Hoses run along the flanks of a demolition arm in clamps. Each clamp has two posts on the arm's side plate, 66 mm apart, with a flat bar across their tops. Please design the post: eight a machine, 1,200 a year.

The bar is 6.4 mm thick and 34 wide, and an M8 × 20 bolt holds it to each post. It must sit 44 mm above the side plate, which squeezes two rubber pads round the hoses by the right amount. The hose bundle is 41 mm across before it is squeezed and lies midway between the posts. The pads are moulded to fit round whatever post you choose.

If the hoses snag, allow for 1 kN along the arm at the bar's height, shared by both posts. The post stays on the arm for good. Mud and water reach it.

The post's height sets the squeeze, so it is a solid stop: the bar is bolted down hard on it, and nobody can overtighten the rubber. That makes it a plain round, 44 mm long, turned from S355 bar and welded to the arm.

A diameter of 19 mm leaves 47 mm between two posts, enough for the 41 mm bundle with some rubber either side. Half the snag load, at the bar's middle, bends it with 24 Nm at the foot, which is 35 MPa.

One end has an M8 thread 16 mm deep. The bolt reaches 13.6 mm into it, and 5.5 mm of wall remain round the thread. The other end stays solid for the weld. Both ends have a 0.5 mm chamfer.

The part in build123d (millimetres):

```python
"""Clamp post."""

import math
from build123d import *

T3 = 3.04
T6 = 6.35
T8 = 7.94
T10 = 9.53
T13 = 12.7
T16 = 15.88
T19 = 19.05
PITCH = {3: 0.5, 4: 0.7, 5: 0.8, 6: 1, 8: 1.25, 10: 1.5, 12: 1.75, 16: 2}
CLEAR = {3: 3.4, 4: 4.5, 5: 5.5, 6: 6.6, 8: 9, 10: 11, 12: 13.5, 16: 17.5}
BOTH = (1, -1)
HALF_WIDTH = 385
CABLE_ARM = (470, 50, 52)
CABLE_ARM_PIN = 15
BASE_X = 600
BASE_Y = 198
SLEEVE_RISE = 14
BELT_WIDTH = 180
TRACK_Y = HALF_WIDTH - BELT_WIDTH / 2
RAIL_GAP = 114
RAIL_IN, RAIL_OUT = TRACK_Y - RAIL_GAP / 2, TRACK_Y + RAIL_GAP / 2
INNER_RAIL = T16  # its tail alone carries the hub motor against the belt's pull
TRACK_SPACER = RAIL_IN - INNER_RAIL - BASE_Y
ROLLER_D = 80
TRACK_COVER_Y = 380
PIN_D, PIN_PLAY, BUSH_D, BUSH_FLANGE, TUBE_D = 40, 0.08, 46, 2, 60
BUSH_PRESS, BUSH_PLAY = 0.07, 0.1  # pressing takes most of the play out of the bore
BOSS_D, BOSS_SPIGOT, BOSS_RISE, SLEEVE_GRIP, SLEEVE_CAP = 66, 54, T6, 12, 4.5
END_PLAY, EYE_WIDTH = 0.5, 60
LONG_TUBE, SHORT_TUBE = 58, 50  # half their lengths
WIDE_FORK, NARROW_FORK = LONG_TUBE + BUSH_FLANGE + END_PLAY, SHORT_TUBE + BUSH_FLANGE + END_PLAY
SMALL_PIN, SMALL_RUNNING, SMALL_BOSS, SMALL_EYE = 30, 30.18, 44, 40
EYE_BUSHES = {PIN_D: ("Eye bush", BUSH_D, 68), SMALL_PIN: ("Small bush", 36, 51)}  # for each pin: its bush, the bush's seat, the outside of the eye
LEG_X = 714
BRACKET_HALF = 54
FOOT_TUBE = 52
FOOT_TUBE_D = 48
PINION_TEETH = 17
MODULE = 5
ARM_1_IN = 47.5
ARM_2_IN = WIDE_FORK
ARM_3_IN = 42
ARM_1_OUT, ARM_2_OUT, ARM_3_OUT, LINK_OUT = ARM_1_IN + T10, ARM_2_IN + T8, ARM_3_IN + T6, NARROW_FORK + T16
CLAMP_POST = 44
CLAMP_POST_D = 19
LOCK_D = 32
LOCK_SLEEVE = 46
LOCK_BORE = 25
LOCK_SEAT = 14
LOCK_PLAY = 0.25
LOCK_CONE = (24.4, 18.8)
ADAPTER_IN = 86
BELL = 36
SLIDE_PAD = (24, 5.7)
PIN_SPANS = {"Turret pin": WIDE_FORK + T19, "Arm 1 pin": ARM_1_OUT + BOSS_RISE, "Wide pin": ARM_2_OUT + BOSS_RISE, "Arm 3 pin": ARM_3_OUT + BOSS_RISE, "Link pin": LINK_OUT}
POST_THREAD = (8, 16)
PINION_FACE = 48
PINION_HUB = 42
SPLINE = (8, 36, 40, 7)
CONE = (37, 33)  # of a pin's end, over 10 mm
LIP = EYE_WIDTH / 2 + END_PLAY


def chamfered(d, z0, z1, c=0.5):
    """A plain diameter with both ends broken; a negative c is a bore's."""
    return [(d - 2 * c, z0), (d, z0 + abs(c)), (d, z1 - abs(c)), (d - 2 * c, z1)]


def both_ends(half):
    """A profile from its upper half."""
    return [(d, -z) for d, z in half[::-1]] + half


def boss_profile(reach):
    return [(BOSS_SPIGOT - 1, -reach), (BOSS_SPIGOT, 0.5 - reach), (BOSS_SPIGOT, 0), (BOSS_D, 0), (BOSS_D, BOSS_RISE - 2), (BOSS_D - 4, BOSS_RISE)], chamfered(PIN_D, -reach, BOSS_RISE, -0.8)


def tube_profile(d, bore, z0, z1):
    return chamfered(d, z0, z1), chamfered(bore, z0, z1, -0.8)


def bush_profile(seat, bore, length):
    """Two go into each eye, and the grease enters between them."""
    return [(seat - 1, -length), (seat + BUSH_PRESS, 1.5 - length), (seat + BUSH_PRESS, -0.5), (seat - 1, 0)], chamfered(bore, -length, 0, -0.8)


def pin_profile(half):
    shoulder = half - SLEEVE_GRIP - 1
    return both_ends([(PIN_D - PIN_PLAY, shoulder - 1.5), (CONE[0] + 0.4, shoulder), (CONE[1], shoulder + 11)]), ()


def clipped_profile(half):
    """Pressed into its lugs; grooves to DIN 471."""
    d = SMALL_PIN + 0.04
    return both_ends([(d, half + 0.2), (28.6, half + 0.2), (28.6, half + 1.8), (d, half + 1.8), (d, half + 4), (d - 2, half + 5)]), ()


WHEEL_HALF, WHEEL_SEAL = 54, (30, 47, 7)  # lip seal to DIN 3760
WHEEL_BORE = both_ends([(40, 32), (46.98, 32), (46.98, WHEEL_HALF - 0.8), (48.6, WHEEL_HALF)])  # N7, for two bearings 6204 and their seals
LOCK_GRIP, LOCK_HALF, COLLET = ADAPTER_IN + T16, ADAPTER_IN - LOCK_PLAY, T16 + LOCK_SEAT - 1
TURNED = {
    "Arm 1 boss": boss_profile(ARM_1_OUT - LIP), "Arm 2 boss": boss_profile(ARM_2_OUT - LIP), "Fork boss": boss_profile(ARM_2_OUT - ARM_2_IN), "Arm 3 boss": boss_profile(ARM_3_OUT - LIP),
    "Long pivot tube": tube_profile(TUBE_D, BUSH_D, -LONG_TUBE, LONG_TUBE), "Short pivot tube": tube_profile(TUBE_D, BUSH_D, -SHORT_TUBE, SHORT_TUBE),
    "Pivot bush": ([(BUSH_D - 1, -36), (BUSH_D + BUSH_PRESS, -34.5), (BUSH_D + BUSH_PRESS, 0), (58, 0), (58, BUSH_FLANGE)], chamfered(PIN_D + BUSH_PLAY, -36, BUSH_FLANGE, -0.8)),
    "Eye bush": bush_profile(BUSH_D, PIN_D + BUSH_PLAY, EYE_WIDTH / 2 - 1.5), "Small bush": bush_profile(EYE_BUSHES[SMALL_PIN][1], SMALL_RUNNING, SMALL_EYE / 2 - 1),
    "Slide pad": (chamfered(SLIDE_PAD[0], 0, SLIDE_PAD[1], 1), ()),
    "Pin sleeve": ([(PIN_D - 0.8, -SLEEVE_GRIP), (PIN_D + 0.05, 1 - SLEEVE_GRIP), (PIN_D + 0.05, 0.5), (46, 0.5), (46, SLEEVE_CAP - 1), (44, SLEEVE_CAP)],
                   [(CONE[0], -SLEEVE_GRIP), (CONE[1] - 0.6, -0.5), (CLEAR[16], -0.5), (CLEAR[16], SLEEVE_CAP)]),
    **{name: pin_profile(half) for name, half in PIN_SPANS.items()},
    "Leg boss": tube_profile(TUBE_D, PIN_D, 0, PIN_SPANS["Wide pin"] - WIDE_FORK), "Leg cylinder boss": tube_profile(SMALL_BOSS, SMALL_PIN, 0, BRACKET_HALF - SMALL_EYE / 2 - END_PLAY),
    "Foot tube": tube_profile(FOOT_TUBE_D, EYE_BUSHES[SMALL_PIN][1], -FOOT_TUBE, FOOT_TUBE),
    "Leg cylinder pin": clipped_profile(BRACKET_HALF), "Foot pin": clipped_profile(FOOT_TUBE + END_PLAY + T10),
    "Bracket sleeve": tube_profile(38, CLEAR[16], 0, LEG_X + BRACKET_HALF + SLEEVE_RISE - BASE_X - T13),
    "Track spacer": tube_profile(44, CLEAR[12], 0, TRACK_SPACER),
    "Cover post": (chamfered(22, 0, TRACK_COVER_Y - T3 - RAIL_OUT - T8), ()), "Clamp post": (chamfered(CLAMP_POST_D, 0, CLAMP_POST), ()),
    "Track roller": (both_ends([(50, 27), (ROLLER_D - 4, 27), (ROLLER_D, 29), (ROLLER_D, WHEEL_HALF - 2), (ROLLER_D - 4, WHEEL_HALF)]), WHEEL_BORE),
    "Idler hub": (chamfered(69, -WHEEL_HALF, WHEEL_HALF, 1), WHEEL_BORE),
    "Wheel shaft": (both_ends([(25, 32), (20.01, 32), (20.01, RAIL_GAP / 2 - 1), (18, RAIL_GAP / 2)]), ()),
    "Dust cap": ([(26, 0), (WHEEL_SEAL[0], 1.5), (WHEEL_SEAL[0], 8.5), (50, 8.5), (50, 10.5), (49, 11)], chamfered(20.2, 0, 11, -0.4)),
    "Holder sleeve": (chamfered(LOCK_SLEEVE, -LOCK_HALF, LOCK_HALF),
                      both_ends([(LOCK_BORE, LOCK_HALF - LOCK_SEAT), (LOCK_D, LOCK_HALF - LOCK_SEAT), (LOCK_D, LOCK_HALF - 0.8), (LOCK_D + 1.6, LOCK_HALF)])),
    "Lock pin": (both_ends([(LOCK_CONE[0] + 0.4, LOCK_GRIP - COLLET - 2), (LOCK_CONE[1] + 0.2, LOCK_GRIP - COLLET + 27)]), ()),
    "Lock collet": ([(LOCK_D - 0.8, -COLLET), (LOCK_D + 0.05, 1 - COLLET), (LOCK_D + 0.05, 0.5), (38, 0.5), (38, SLEEVE_CAP - 1), (36, SLEEVE_CAP)],
                    [(LOCK_CONE[0], -COLLET), (LOCK_CONE[1], 28 - COLLET), (CLEAR[12], 28 - COLLET), (CLEAR[12], SLEEVE_CAP)]),
    "Slew pinion": (chamfered(MODULE * (PINION_TEETH + 2), 0, PINION_FACE), [(SPLINE[1] + 3, 0), (SPLINE[1], 1.5), (SPLINE[1], PINION_HUB), (53, PINION_HUB), (54, PINION_HUB + 0.5), (54, PINION_FACE - 0.5), (55, PINION_FACE)]),
    "Tank port": (chamfered(38, 0, 14), ()),
    "Cable arm pin": (chamfered(CABLE_ARM_PIN - 0.4, -CABLE_ARM[1] / 2, CABLE_ARM[1] / 2), ()),
    "Bell housing": ([(128, -BELL), (130, 1 - BELL), (130, -26), (146, -14), (198, -14), (200, -13), (200, -1), (198, 0)],
                     [(83.55, -BELL), (82.55, 0.5 - BELL), (82.55, -4), (130, -4), (130, -0.5), (131, 0)]),
}


def rounded(corners):
    """A polygon; a corner (x, y, r) is rounded with that radius."""
    points, runs = [Vector(c[0], c[1]) for c in corners], []
    for k, here in enumerate(points):
        radius = corners[k][2] if len(corners[k]) > 2 else 0
        back, on = (points[k - 1] - here).normalized(), (points[(k + 1) % len(points)] - here).normalized()
        half = math.radians(back.get_angle(on)) / 2
        leg = radius / math.tan(half)
        runs.append((here + back * leg, here + (back + on).normalized() * (radius / math.sin(half) - radius), here + on * leg) if radius else (here,))
    return closed(runs)


def closed(runs):
    """The face inside corners and three-point arcs that straight lines join."""
    edges = []
    for run, following in zip(runs, runs[1:] + runs[:1]):
        if len(run) == 3:
            edges.append(Edge.make_three_point_arc(*run))
        if (following[0] - run[-1]).length > 1e-6:
            edges.append(Edge.make_line(run[-1], following[0]))
    face = Face(Wire(edges))
    return face if face.normal_at().Z > 0 else -face


def turned(profile, plane=Plane.XY, mode=Mode.ADD):
    """Revolves a profile of (diameter, z) about a plane's normal."""
    revolve(plane.location * (Plane.XZ * rounded([(p[0] / 2, *p[1:]) for p in profile])), Axis(plane.origin, plane.z_dir), mode=mode)


def tapped(centres, d, depth, plane):
    """Blind tapped holes down from a plane, drilled three pitches deeper than their thread."""
    core, deep = tap_drill(d), depth + 3 * PITCH[d]
    section = Plane.XZ * rounded([(0, 0), (d / 2, 0), (d / 2, -depth), (core / 2, -depth), (core / 2, -deep), (0, -deep - 0.3 * core)])
    with Locations([plane.location * Pos(c[0], c[1]) for c in centres]):
        add(Solid.revolve(section, 360, Axis.Z), mode=Mode.SUBTRACT)


def tap_drill(d):
    return round(d - PITCH[d] + 0.01, 1)


def facing(at, way):
    """A plane at a point, its normal along a way."""
    return Plane(origin=at, z_dir=way)


def lathed(outside, bore=()):
    """Revolves what lies between two profiles that rise along Z."""
    turned(outside + (list(bore) or [(0, outside[0][1]), (0, outside[-1][1])])[::-1])


def tapped_turning(name, d, depth, ends=BOTH):
    outside, _ = TURNED[name]
    with BuildPart() as part:
        lathed(outside)
        for end in ends:
            tapped([(0, 0)], d, depth, facing((0, 0, outside[-1 if end > 0 else 0][1]), (0, 0, end)))
    return part.part


result = tapped_turning('Clamp post', *POST_THREAD, [1])
```
